In the grip of a spray gun, this piston throttles the supply air, from nearly full flow down to a trickle, as a screw pushes it 5.5 mm further in. It slides in a reamed 8.0 mm aluminium bore, 51 mm deep from the grip's end face, which a 7.5 mm air bore crosses at 20°, the two axes meeting 49.5 mm deep. The screw's tip, 3.6 mm in diameter, knurled to 3.9 mm and 4.3 mm long, begins 13.2 mm deep when fully withdrawn and must carry the piston both ways as it turns; the withdrawn piston should leave at least 13 mm² for air at up to 6.8 bar, sometimes damp, and 30,000 are needed a year.

The length does the metering. At 31 mm the withdrawn piston ends 44.2 mm deep, where the two bores are (49.5 − 44.2)·tan 20° = 1.9 mm out of line. That leaves a crescent of about 7.5 x 1.9 = 14 mm². Pushed in 5.5 mm it ends at 49.7 mm, where the bores coincide, and only the clearance leaks past.

Acetal slides dry in aluminium without galling and is not harmed by damp air. The part is a plain round, so it is sawn and turned from rod.

The diameter is 7.85 mm, which leaves 0.15 mm of clearance for free running; a throttle need not seal. A flat-bottomed hole, 3.5 mm wide and 4.3 mm deep, presses onto the knurled tip, so the piston follows the screw both ways. A chamfer of 0.3 mm at the inner end eases it past the edges of the crossing bore. The outer end never reaches them, and its equal chamfer only takes off the sharp edge.

The part in FreeCAD (millimetres):

```python
"""Grip piston.

The origin is the middle of the end that takes the screw, 13.2 mm inside the
grip's end face when withdrawn; -Z points further into the grip.
"""

import FreeCAD as App
import Part
from FreeCAD import Vector

THROTTLE_TIP_D = 3.6
PISTON_GRIP = 4.3
PISTON_BORE = 8
GRIP_PISTON_L = 31

piston = Part.makeCylinder(
    (PISTON_BORE - 0.15) / 2, GRIP_PISTON_L, Vector(0, 0, -GRIP_PISTON_L)
)
end_edges = [e for e in piston.Edges if isinstance(e.Curve, Part.Circle)]
piston = piston.makeChamfer(0.3, end_edges)

screw_hole = Part.makeCylinder(
    (THROTTLE_TIP_D - 0.1) / 2, PISTON_GRIP, Vector(0, 0, -PISTON_GRIP)
)
piston = piston.cut(screw_hole)

result = piston
Part.show(result)
```
